Children fill a toy's water tank through a short neck and then close it with this plug. It has to go in and come out by hand, many times, and keep the water in when the toy is tipped. While the toy blows mist, air must get into the tank, or the flow stops.

The neck's bore is 6.4 mm wide and 5.8 mm long, and its upper end lies level with a flat deck. Take the bore's axis on the deck as the origin. A step rises across the deck 8.6 mm ahead, so a head must end before it. About 8 mm behind the axis the surface starts to fall away, and sooner toward the sides. The neck is hard ABS. Expect tap water and room temperature. 60,000 a year.

Sealing by hand force calls for something soft, so the plug is pressed from silicone, which also stands years of water.

The shank is 5.6 mm long and about as wide as the bore. Two rings stand out to 7.1 mm, so each is squeezed by 0.35 mm all round. They seal on two narrow lines, which takes less push than a tight shank. The shank is hollow, with about 1.5 mm of wall, and gives way as the rings go in.

A 1 mm hole through the head lets air in. It is small enough to hold water back for a short tilt, but it can drip if the toy lies upside down.

The head is oval, 18 x 12.4 mm and 1.6 mm thick. It ends 8 mm ahead of the axis, short of the step, and 10 mm behind it, where it overhangs the falling surface and offers a fingernail its edge.

The plug comes out whole, and a small child can choke on it: at 18 mm long it fits easily into the 31.7 mm wide cylinder that toy rules use for small parts. So the toy must not be sold for children under 3, and it must carry the small-parts warning that says so.

The model, in CadQuery:

```python
"""Filler plug. A hollow stopper with two sealing rings, a pinhole vent and an oval cap, whose tail overhangs the deck for a fingernail."""

import cadquery as cq

FILLER_CAP, FILLER_CAP_AT = (18, 12.4), -1
FILLER_D = 6.4
PLUG_RING = 0.35


def turned(profile):
    """A solid of revolution from (radius, height) points; it is closed along its axis."""
    points = [(0, profile[0][1]), *profile, (0, profile[-1][1])]
    return cq.Workplane("XZ").polyline(points).close().revolve(360, (0, 0), (0, 1))


shank, reach = FILLER_D / 2 + 0.02, 5.6
rings = [point for z in (-4.4, -1.8) for point in ((shank, z - 1), (FILLER_D / 2 + PLUG_RING, z - 0.2), (FILLER_D / 2 + PLUG_RING, z + 0.2), (shank, z + 1))]
cap = (
    cq.Workplane("XY")
    .center(0, FILLER_CAP_AT)
    .slot2D(*FILLER_CAP, angle=90)
    .extrude(1.6)
    .faces(">Z")
    .edges()
    .chamfer(0.6)
)
plug = (
    turned([(shank - 0.2, -reach), *rings, (shank, 0)])
    .union(cap)
    .cut(turned([(1.8, -reach), (1.7, 0), (0.5, 0), (0.5, 2)]))
)

result = plug
```
